This piece carries the shoulder servo of a small teaching arm on the horn of the turning servo below. Distances are from the shoulder axis and the middle of the shoulder servo.

- Below: horn 22 mm across, its face 24 mm under the axis, with four M2 threads 8 mm from its centre, in a cross.
- One side: the shoulder servo's horn, face at 20.5 mm, with the same four threads.
- Other side: a washer face at 20.3 mm and a fixed bearing bush, 7.8 mm in diameter, whose flange begins at 24.2 mm.
- The servo swings 102° each way from upright. Its flanks lie 16 mm from its centre line, from 3 to 32 mm beyond the axis.
- Load: 0.80 N m about the axis, all through the horn side, and 4.3 N of weight. Twist may cost at most 5 mm at the hand, 331 mm out.
- Dry rooms; 500 a year.

All the moment enters through one cheek and has to twist its way across the web to the lower horn, so stiffness decides the material. In PA6-GF30 I estimate 0.009 rad, which is 3 mm at the hand; ABS would give about 11 mm.

I mould a U with a 4 mm web, 25 mm wide, and cheeks about 3.5 mm thick. The flat of the web is pierced only for the four horn screws and a middle bore, to keep it stiff. The screw heads sink into pockets, because at 102° the servo's flank passes about 1 mm from the web's edge.

The cheeks stand 41 mm apart, with draft, and flare at the mouth to lead the servo in. An 8.1 mm bore runs on the bush. Slides in the mould form the cheeks' holes and counterbores.

CAD program (CadQuery, mm):

```python
"""Short frame. The shoulder axis is Y, through the origin, and +X points down to the lower horn.

The shoulder's whole moment twists the web, so its flat is pierced for the horn's four screws and the middle bore only. A cable window opens each corner between web and cheek.
"""

import math
import cadquery as cq

PITCH = 8
DRAFT = 0.6
SLOPE = math.tan(math.radians(DRAFT))
M2 = 2
M2_HOLE = 2.2
M2_BORE = 4.4
M2_HEAD_H = 1.6
NUT_POCKET = 4.15
SEAT = 2  # plastic under a screw's head or a nut
WINDOW = 8  # width of the cable window in each corner between web and cheek
CROSS = [(PITCH, 0), (0, PITCH), (-PITCH, 0), (0, -PITCH)]
FORK_IN, FORK_OUT, FORK_R, FORK_WEB, FORK_EDGE, FORK_BORE = 20.5, 24, 11, 4, 0.6, 8
FORK_BEVEL_X, FORK_BEVEL_Y, FORK_GUSSET, FORK_BLEND = 6.5, 5.5, 3, 3
FORK_LEAD_X, FORK_LEAD_Y = 2.5, 0.9
FRAME_HALF = 12.5
SHORT_REACH = 24


def mirrored(points):
    """A closed outline from its half above the X axis."""
    return [*points, *[(x, -y) for x, y in reversed(points)]]


def tangent(point, side):
    """Where a line from the point touches the round end of a cheek."""
    turn = math.atan2(point[1], point[0]) + side * math.acos(FORK_R / math.hypot(*point))
    return FORK_R * math.cos(turn), FORK_R * math.sin(turn)


def fork_blank(reach, half):
    """A U frame without its holes."""
    inner, lead = reach - FORK_WEB, FORK_LEAD_X - FORK_R
    root, mouth = [FORK_IN - (x - PITCH) * SLOPE for x in (inner - FORK_GUSSET, lead)]
    ends = tangent((reach, half), 1), tangent((reach, -half), -1)
    fork = (
        cq.Workplane("XZ", origin=(0, FORK_OUT, 0))
        .moveTo(*ends[0])
        .lineTo(reach, half)
        .lineTo(reach, -half)
        .lineTo(*ends[1])
        .threePointArc((-FORK_R, 0), ends[0])
        .close()
        .extrude(2 * FORK_OUT)
        .faces("<Y or >Y")
        .edges("not >X")
        .fillet(FORK_EDGE)
    )
    section = cq.Workplane("XY", origin=(0, 0, -reach))
    # the mouth flares, to lead the servo in
    gap = (
        section.polyline(mirrored([(inner, root - FORK_GUSSET), (inner - FORK_GUSSET, root), (lead, mouth), (lead - 2 * FORK_LEAD_X, mouth + 2 * FORK_LEAD_Y)]))
        .close()
        .extrude(2 * reach)
        .edges("|Z")
        .filter(lambda e: e.Center().x > 0)
        .fillet(FORK_BLEND)
    )
    fork = fork.cut(gap)
    for side in (1, -1):
        corner = [(reach - FORK_BEVEL_X, side * FORK_OUT), (reach, side * (FORK_OUT - FORK_BEVEL_Y)), (reach, side * FORK_OUT)]
        bevel = cq.Workplane("XY", origin=(0, 0, -reach)).polyline(corner).close().extrude(2 * reach)
        fork = fork.cut(bevel)
    return fork


reach = SHORT_REACH
marks = [(15, PITCH), (15, -PITCH)]

fork = fork_blank(reach, FRAME_HALF)
for side in (1, -1):
    cheek = cq.Workplane(cq.Plane((0, side * FORK_OUT, 0), (1, 0, 0), (0, side, 0)))
    fork = (
        fork.copyWorkplane(cheek)
        .pushPoints(CROSS)
        .cboreHole(M2_HOLE, M2_BORE, M2_HEAD_H, FORK_WEB)
        .pushPoints(marks)
        .hole(M2, FORK_WEB)
        .moveTo(0, 0)
        .circle(FORK_BORE / 2 + 0.05)
        .cutBlind(-FORK_WEB, taper=DRAFT)
        .moveTo(reach - FORK_BEVEL_X + 1.5, 0)
        .rect(FORK_BEVEL_X - 1.5, WINDOW)
        .cutBlind(-WINDOW, taper=1)
    )

web = cq.Workplane(cq.Plane((reach - FORK_WEB, 0, 0), (0, 0, 1), (-1, 0, 0)))
fork = (
    fork.copyWorkplane(web)
    .pushPoints(CROSS)
    .polygon(6, NUT_POCKET / math.cos(math.pi / 6))
    .cutBlind(SEAT - FORK_WEB, taper=1)
    .moveTo(0, 0)
    .circle(FORK_BORE / 2)
    .cutBlind(-FORK_WEB, taper=1)
    .pushPoints(CROSS)
    .hole(M2_HOLE, FORK_WEB)
)

result = fork
```
